Heights count from the lower face of the plastic holder in which the part slides.

- Job: stops a prosthetic wrist at both ends of its turn, until the wearer lifts the part by a knob.
- Holder: 5.1 mm bore from 0 to 11.5 mm, then a 5.4 mm pocket up to 15.5 mm.
- Below turns a hardened ring, its top at −0.2 mm. A groove in it, 3.4 mm wide with its floor at −1.6 mm, runs 11 mm from the wrist axis and has upright ends.
- Lift: 1.9 mm.
- A spring of 4.6 mm outside diameter pushes down from the pocket's end; it may be pressed to 3 mm.
- The knob comes from the side at 7.9 mm: M2.5 stud, 3.4 mm stem, and 1 mm without thread next to the stem.
- Load at the stop: 2.8 Nm about the wrist axis.
- Greased, but sweat reaches it. 2,000 a year.

At the stop the nose takes 2.8 Nm / 11 mm = 255 N sideways, again and again, against a hardened groove end. I turn the bolt from stainless 420 and harden it to 48 HRC, which also stands sweat.

The nose is 3 mm across, with 0.2 mm of play a side in the groove. Shear is 255 / 7.1 = 36 MPa. Its end has only a 0.15 mm chamfer, so nearly the whole groove depth bears. Lifted by 1.9 mm, it clears the ring by 0.5 mm.

The body is 5 mm across and ends at 10.3 mm, which leaves the spring 3.3 mm at full lift. The M2.5 cross hole leaves 1.25 mm of steel on either side at the bolt's axis. A 2.6 mm mouth, 1.1 mm deep, swallows the stud's plain end, so the stem reaches the bolt. Its flat end touches the round body only on two lines, each 0.4 mm long, so the stud needs threadlocker to keep the knob from working loose.

The part in CadQuery (millimetres):

```python
"""Guard bolt. Heights here count from 29 mm below the holder's lower face, which lies at HOLDER_Z."""

import cadquery as cq

HOLDER_Z = 29
GUARD_D = 5
GUARD_NOSE = 3
GUARD_FLOOR = 27.4
GUARD_TOP = 39.3
KNOB_Z = 36.9
KNOB_THREAD = (2.5, 0.45)
KNOB_MOUTH = (2.6, 1.1)


def drilled(d, depth):
    """Blind hole that ends in the drill's point."""
    floor = GUARD_D / 2 - depth
    return (
        cq.Workplane("XZ", origin=(0, 0, KNOB_Z))
        .polyline([(floor - 0.3 * d, 0), (GUARD_D, 0), (GUARD_D, d / 2), (floor, d / 2)])
        .close()
        .revolve(360, (0, 0), (1, 0))
    )


shoulder = HOLDER_Z + 0.1

nose = (
    cq.Workplane("XY", origin=(0, 0, GUARD_FLOOR))
    .circle(GUARD_NOSE / 2)
    .extrude(shoulder - GUARD_FLOOR)
    .faces("<Z")
    .edges()
    .chamfer(0.15)
)
bolt = (
    cq.Workplane("XY", origin=(0, 0, shoulder))
    .circle(GUARD_D / 2)
    .extrude(GUARD_TOP - shoulder)
    .edges("%CIRCLE")
    .chamfer(0.2)
    .union(nose)
)

thread = (
    cq.Workplane("YZ", origin=(0, 0, KNOB_Z))
    .circle(KNOB_THREAD[0] / 2)
    .extrude(GUARD_D, both=True)
)

result = bolt.cut(thread).cut(drilled(*KNOB_MOUTH))
```
